On top of a site robot, an infrared receiver looks out all round for laser stations and needs a cover that keeps dust out and lets the light through. The datum is the flat roof's upper face, on the receiver's axis. The receiver is up to 76 mm across where it comes through a 90 mm hole and 64 mm across above it, and its top is 17 mm above the roof. Ahead of the axis, two screw heads 52 mm to either side reach back to 79 mm from it. Behind, the roof ends at 82 mm, and it is at least 111 mm wide to each side. The stations stand up to 30 m away, so their beams arrive nearly level. The cover carries no load. Build rate is 100 robots a year.

The cover has to pass infrared through its sides, so it is black acrylic of a grade that does, and it hides the receiver from view. At 100 a year it is vacuum-formed over a raised tool to a 2.5 mm wall and trimmed at its rim.

Its footprint is 190 by 140 mm. That covers the 90 mm hole and keeps the rim inside the roof's edge and clear of the screw heads. The height is 22 mm, which leaves 2.5 mm between the receiver and the inside.

The lowest 10 mm of the walls stand almost upright, leaning in by 0.7 mm so that the part releases from the tool. Above that they slope in at roughly 45 degrees to the flat top. The rim is bonded to the roof on its 2.5 mm edge, which is narrow but has no load to carry.

The part in CadQuery (millimetres):

```python
"""Roof cap. Black acrylic that passes infrared: the receiver sees the laser stations through its sides."""

import cadquery as cq

CAP_W = 190
CAP_L = 140
CAP_H = 22
CAP_WALL = 2.5


def tapered(rows):
    """Lofts rounded rectangles (z, width, length, radius) that are centred on the z axis."""
    sections = [
        cq.Sketch().rect(w, l).vertices().fillet(r).moved(cq.Location((0, 0, z)))
        for z, w, l, r in rows
    ]
    return cq.Workplane("XY").placeSketch(*sections).loft(ruled=True)


def cap_rows(wall):
    """The roof cap's outside, or with its wall its inside."""
    w, l = CAP_W - 2 * wall, CAP_L - 2 * wall
    return [
        (0, w, l, 8 - wall),
        (10 - 0.4 * wall, w - 1.4, l - 1.4, 8 - wall),
        (CAP_H - wall, w - 24 + 1.2 * wall, l - 24 + 1.2 * wall, 8 - 0.4 * wall),
    ]


cap = tapered(cap_rows(0)).cut(tapered(cap_rows(CAP_WALL)))

result = cap
```
